A deadlock on a glass door needs its sliding bolt: thrown 16 mm, it must hold 1 kN pushed inward, or sideways 8 mm back from its tip, and it carries a hardened anti-saw pin, 5.53 mm in diameter and 20 mm long, sunk 0.2 mm below the tip's face. It runs in a greased channel 15.3 mm wide at the bolt's axis, with bed and lid 5.4 mm either side of that axis; the lid's edge is 3 mm behind the tip when the bolt is withdrawn, and the cylinder's cam sweeps to 50.5 mm behind it. A steel plate 2.5 mm thick drives it, lying with its underside 0.5 mm above the axis and reaching 11.8 mm forward from the bolt's heel, and has to be fixed so that it cannot be fitted upside down. 30,000 a year.

The shape has flats, a step and fixings for the plate, all of which a casting gives at once, so the bolt is zinc, die cast, then drilled, reamed and passivated.

It is 15 mm round with flats 10.5 mm apart: 0.15 mm of play each way, and no turning. At 36 mm long it keeps 17 mm under the lid when thrown.

The rear 12 mm is cut down to 0.5 mm above the axis as a seat for the plate. Two cast studs, 3.5 mm thick, are riveted over it; they are staggered, so it fits one way up only. In shear they see 1000 N / 19.2 mm² = 52 MPa. A side load bends the bolt most at the seat's step, 647 N x 12 mm / 70 mm³ = about 110 MPa.

The pin's bore is reamed to 5.5 mm for a press fit, with a mouth flared to 7.5 mm, and ends short of the step.

The model, in OpenSCAD:

```openscad
// Bolt.

$fn = 96;

BOLT_D = 15;
BOLT_FLATS = 10.5;
CORE_D = 5.5;
CORE_MOUTH = 7.5;
BOLT_L = 36;
SEAT_L = 12;
CORE_DRILLED = 21;
STUD_D = 3.5;
STUD_HEAD = [5, 2.2];
STUDS = [[2.4, 2.8], [7.4, -2.8]];  // from the bolt's heel; staggered, so that the tail fits one way up only
PLATE_T = 2.5;
TAIL_Z = 0.5;

eps = 0.01;

// A round piece about Z, from its [radius, z] corners.
module revolved(corners) {
    rotate_extrude() polygon(corners);
}

// The room that a twist drill leaves, from Z = 0 downward.
module drilled(d, depth) {
    revolved([[0, eps], [0, -depth - d / 2 / tan(59)], [d / 2, -depth], [d / 2, eps]]);
}

// The tip's face is X = 0.
module bolt_body() {
    half = BOLT_FLATS / 2;
    step = SEAT_L - BOLT_L;
    lean = 0.15;
    chamfer = 0.8;

    intersection() {
        rotate([0, 90, 0])
            revolved([
                [0, 0],
                [0, -BOLT_L - eps],
                [BOLT_D / 2, -BOLT_L - eps],
                [BOLT_D / 2, -chamfer],
                [BOLT_D / 2 - chamfer, 0]
            ]);

        // flats, and the seat for the tail
        rotate([90, 0, 0])
            linear_extrude(2 * BOLT_D, center = true)
                polygon([
                    [eps, -half],
                    [eps, half],
                    [step + lean, half],
                    [step, TAIL_Z],
                    [-BOLT_L, TAIL_Z],
                    [-BOLT_L, 0],
                    [lean - BOLT_L, -half]
                ]);
    }
}

// Drilled, reamed and countersunk for the core pin.
module bolt_bore() {
    rotate([0, 90, 0]) {
        drilled(CORE_D - 0.2, CORE_DRILLED);
        revolved([
            [0, eps],
            [0, 0.5 - CORE_DRILLED],
            [CORE_D / 2, 0.5 - CORE_DRILLED],
            [CORE_D / 2, (CORE_D - CORE_MOUTH) / 2],
            [CORE_MOUTH / 2, 0],
            [CORE_MOUTH / 2, eps]
        ]);
    }
}

// studs, as riveted; their heads slide under the lid
module studs() {
    translate([-BOLT_L, 0, TAIL_Z])
        for (p = STUDS)
            translate(p) {
                translate([0, 0, -eps])
                    cylinder(d = STUD_D, h = PLATE_T + 2 * eps);
                translate([0, 0, PLATE_T])
                    cylinder(d = STUD_HEAD[0], h = STUD_HEAD[1]);
            }
}

union() {
    difference() {
        bolt_body();
        bolt_bore();
    }
    studs();
}
```
